- Job: the member across the nose of a warehouse robot's welded steel tub. It ties the front castors to the tub and carries the nose equipment.
- Datum: x rearward from the drive axle, y from the centreline, z from the floor.
- Two castors with M10 stems at (-225, ±112), seated against its underside at z 96. Each pushes up with 400 N in a bump, up to 26 mm from its stem.
- The tub's steel side walls are welded to its upper face at y ±105, x -190 to -128; the tub's front wall stands there at x -219. Below that face the tub begins at x -128.
- Bumper: M6 at (-185, ±200) and (-296, ±56).
- Computer: M4 at (-169, ±73) and (-143, ±73).
- Lidar plate on top: M5 at (-283, ±39). Two screw heads of 7.6 mm project below it at (-303, 0) and (-263, 0).
- Charging plate below: M4 at (-304, ±24).
- Cover posts: M4 at (-182, ±168) and (-140, ±185).
- Leads pass at (-197, ±34).
- 300 a year, indoors.

Everything meets this piece on two parallel faces, so it is a flat plate: laser cut from 6 mm S235, tapped, welded to the tub and then powder coated.

The thickness serves two needs. It gives M4, M5 and M6 screws enough thread without added nuts, and it carries the castors. The push can act 61 mm ahead of the side wall's end, so 400 N gives 24 N m. Counting only a 60 mm strip inboard of the window, the section has 60 x 6²/6 = 360 mm³, which means 68 MPa against a yield of 235.

The castor holes are 10.5 mm, for stems held by nuts above. Two 10 mm holes swallow the lidar's screw heads, so its plate lies flat. Two 20 mm holes pass the leads. The outline narrows in steps toward the nose, and a window is cut on each side. The rear edge stops at x -130, 2 mm short of the tub's lower part.

CAD program (FreeCAD, mm):

```python
"""Front beam."""

import math
import FreeCAD as App
import Part
from FreeCAD import Vector

SIDES = (-1, 1)  # left, right
CARRIER_SCREWS = [(-185, 200), (-296, 56)]
BEAM_LOW, BEAM_TOP = 96, 102
FRONT_BEAM = [(-130, 195, 6), (-192, 214, 10), (-245, 135, 15), (-245, 82, 10), (-296, 78, 10), (-316, 46, 8)]
FRONT_WINDOW = [(-145, 118, 8), (-145, 168, 8), (-198, 148, 8), (-198, 118, 8)]
APRON_SCREWS = [(x, s * y) for x, y in ((-182, 168), (-140, 185)) for s in SIDES]
CASTOR_X, FRONT_CASTOR_Y = 225, 112
CASTORS = [(-CASTOR_X, s * FRONT_CASTOR_Y) for s in SIDES]
CASTOR_HOLE = 10.5
CHARGE_HOLE, BUMPER_HOLE = (-197, -34), (-197, 34)
COMPUTER_X = -156
COMPUTER_SCREWS = [(a * 13, b * 73) for a in SIDES for b in SIDES]
LIDAR_X, LIDAR_SCREWS, LIDAR_PLATE_SCREWS = -283, [(a * 20, 0) for a in SIDES], [(0, s * 39) for s in SIDES]
CHARGE_SCREWS = [(-304, s * 24) for s in SIDES]


def outline(corners, z):
    """A face at height z from its rounded corners: (x, y, radius)."""
    points, legs, edges = [Vector(x, y, z) for x, y, r in corners], [], []
    for k, (p, c) in enumerate(zip(points, corners)):
        a, b = (points[k - 1] - p).normalize(), (points[(k + 1) % len(points)] - p).normalize()
        r, half = c[2], math.acos(max(-1, min(1, a.dot(b)))) / 2
        legs.append((p + a * (r / math.tan(half)), p + (a + b).normalize() * (r / math.sin(half) - r), p + b * (r / math.tan(half))))
    for (start, middle, end), (following, _, _) in zip(legs, legs[1:] + legs[:1]):
        edges.append(Part.Arc(start, middle, end).toShape())
        if (following - end).Length > 1e-6:
            edges.append(Part.LineSegment(end, following).toShape())
    return Part.Face(Part.Wire(edges))


def mirrored_y(half):
    return half + [(x, -y, *r) for x, y, *r in half[::-1] if y]


def prism(corners, low, high):
    """An outline extruded from low to high."""
    return outline(corners, low).extrude(Vector(0, 0, high - low))


def rods(centres, d, low, high):
    """Round bars at the centres, to cut as holes."""
    return [Part.makeCylinder(d / 2, high - low, Vector(x, y, low)) for x, y in centres]


def shifted(points, dx, dy=0):
    return [(x + dx, y + dy) for x, y in points]


holes = [
    (CASTORS, CASTOR_HOLE),
    (mirrored_y(CARRIER_SCREWS), 6),
    (APRON_SCREWS + CHARGE_SCREWS + shifted(COMPUTER_SCREWS, COMPUTER_X), 4),
    (shifted(LIDAR_PLATE_SCREWS, LIDAR_X), 5),
    (shifted(LIDAR_SCREWS, LIDAR_X), 10),
    ([CHARGE_HOLE, BUMPER_HOLE], 20),
]

plate = prism(mirrored_y(FRONT_BEAM), BEAM_LOW, BEAM_TOP)
for centres, d in holes:
    plate = plate.cut(rods(centres, d, BEAM_LOW, BEAM_TOP))
plate = plate.cut([prism([(x, s * y, r) for x, y, r in FRONT_WINDOW], BEAM_LOW, BEAM_TOP) for s in SIDES])

result = plate
Part.show(result)
```
